- Suction nozzle of a robot vacuum: it leads air and dirt from the floor up to a bin.
- Datum: floor for heights; front face of a soft scraper lip, at its top, for distances forward. The lip's top is at 12.2, and its face leans back by 0.2 from there to the floor.
- Opening in the base: 70.9 long, reaching 9.1 forward at its ends and 10.9 in the middle. The nozzle seats at height 17.5 on its rim, which runs round the front and the ends only and has a 0.4 x 45° bevel on its inner edge.
- Screw pilots for 2.6 mm screws: 4.7 forward, 44 to each side of the middle.
- A bar behind the lip ends at -4.6.
- The bin's floor is at 23.5, and a foam ring between needs a flat face and 4.4 of height.
- Air: 2.5 l/s at about 6 m/s, to lift sand.
- It must clear door strips of 4 mm.
- 100,000 a year.

Flow and speed fix the bore: 2.5 l/s at 6 m/s is about 4.2 cm². I spread that over the opening's whole length, so the slot is 67 mm long and only 5 to 7 deep at its lower end. A short, deep hole would leave most of the width without suction.

The tube follows the opening: straight at the back, 0.3 from the lip's top and 0.5 from the lip at the tube's lower end, and arched in front. Its walls are 1.4 thick, and bore and outside taper together by 1° so it leaves the mould. It ends 5.5 above the floor, clear of the strips but close enough to draw dirt.

A flange 1.6 thick runs 4 mm out all round and seats at 17.5. Its top at 19.1 leaves exactly 4.4 for the foam. At the rear it stops 0.8 short of the bar. Two ears take the screws. ABS, injection-moulded, keeps the flange flat enough to seal.

The model, in build123d:

```python
"""Suction nozzle. z is the height above the floor; x points forward from the robot's centre, so the lip's front face is at x = 30.8."""

import math
from build123d import *

DRAFT = 1.0
RIB_DRAFT = 0.6
THIN = 1.6
INSIDE = 0.5
CLEAR_D = 2.9
EAR_D = 8.0
BIN_Z = 23.5
SLOT_REAR, SLOT_SIDE, SLOT_FRONT, SLOT_Y, MOUTH_Z, MOUTH_WALL = 31, 39.5, 41.5, 35, 5.5, 1.4  # a bore of 4 cm2, in which the air rises at 6 m/s
MOUTH_SCREW = (35.5, 44)
MOUTH_FOAM_SET = 4.4
FRAME_Z = BIN_Z - MOUTH_FOAM_SET - THIN


def lean(height, angle=DRAFT):
    return abs(height) * math.tan(math.radians(angle))


def bearing(a, b):
    return math.degrees(math.atan2(b[1] - a[1], b[0] - a[0]))


def both(x, y):
    return [(x, y), (x, -y)]


def outline(*corners):
    """A polygon; a third number rounds that corner."""
    if sum(a[0] * b[1] - b[0] * a[1] for a, b in zip(corners, corners[1:] + corners[:1])) < 0:
        corners = corners[::-1]
    with BuildSketch() as plan:
        Polygon(*[c[:2] for c in corners], align=None)
        for x, y, radius in (c for c in corners if len(c) > 2):
            fillet(plan.vertices().sort_by_distance((x, y, 0))[0], radius)
    return plan.sketch


def grown(sketch, amount):
    with BuildSketch() as plan:
        add(sketch)
        offset(amount=amount, mode=Mode.REPLACE)
    return plan.sketch


def turned(*profile):
    """A profile of (radius, height) revolved about z."""
    with BuildPart() as solid:
        revolve(Plane.XZ * outline(*profile), Axis.Z)
    return solid.part


def drafted(sketch, root, tip, angle=DRAFT):
    """The sketch at the height root, narrowing toward the height tip."""
    way = (0, 0, math.copysign(1, tip - root))
    with BuildPart() as solid:
        extrude(Pos(0, 0, root) * sketch, abs(tip - root), dir=way, clean=False)
        if angle:
            draft(solid.faces().group_by(Axis.Z)[1], Plane((0, 0, root), z_dir=way), angle)
    return solid.part


def flat_at(part, z):
    """The largest level face at this height."""
    return part.faces().filter_by(Plane.XY).filter_by_position(Axis.Z, z - 0.01, z + 0.01).sort_by(SortBy.AREA)[-1]


def roots(part, z):
    """The edges along which the tube meets the flange's level face at this height."""
    return [edge for wire in flat_at(part, z).inner_wires() for edge in wire.edges()]


def post(d, root, tip, angle=RIB_DRAFT):
    """A round post or core pin, d across at its tip."""
    return turned((0, root), (d / 2 + lean(tip - root, angle), root), (d / 2, tip), (0, tip))


def ears(places, middle, width, root, tip):
    """Flat lugs from each screw in to the flange, toward middle(place)."""
    return [Pos(*p) * Rot(0, 0, bearing(p, middle(p))) * drafted(outline((-width / 2, -width / 2, width / 2 - 0.1), (6.5, -width / 2), (6.5, width / 2), (-width / 2, width / 2, width / 2 - 0.1)), root, tip) for p in places]


def slot_plan(more=0):
    """The suction slot: straight at the rear, arched at the front."""
    plan = outline((SLOT_REAR, -SLOT_Y, 3), (SLOT_SIDE, -SLOT_Y, 3), (SLOT_FRONT, 0, 150), (SLOT_SIDE, SLOT_Y, 3), (SLOT_REAR, SLOT_Y, 3))
    return grown(plan, more) if more else plan


with BuildPart() as mouth:
    add(drafted(slot_plan(4), FRAME_Z, FRAME_Z + THIN))
    add(drafted(slot_plan(), FRAME_Z, MOUTH_Z))
    fillet(roots(mouth, FRAME_Z), INSIDE * MOUTH_WALL)
    add(ears(both(*MOUTH_SCREW), lambda place: (place[0], 0), EAR_D, FRAME_Z, FRAME_Z + THIN))
    with Locations(*both(*MOUTH_SCREW)):
        add(post(CLEAR_D, FRAME_Z, FRAME_Z + THIN, 0), mode=Mode.SUBTRACT)
    add(drafted(slot_plan(-MOUTH_WALL), FRAME_Z + THIN, MOUTH_Z), mode=Mode.SUBTRACT)

result = mouth.part
```
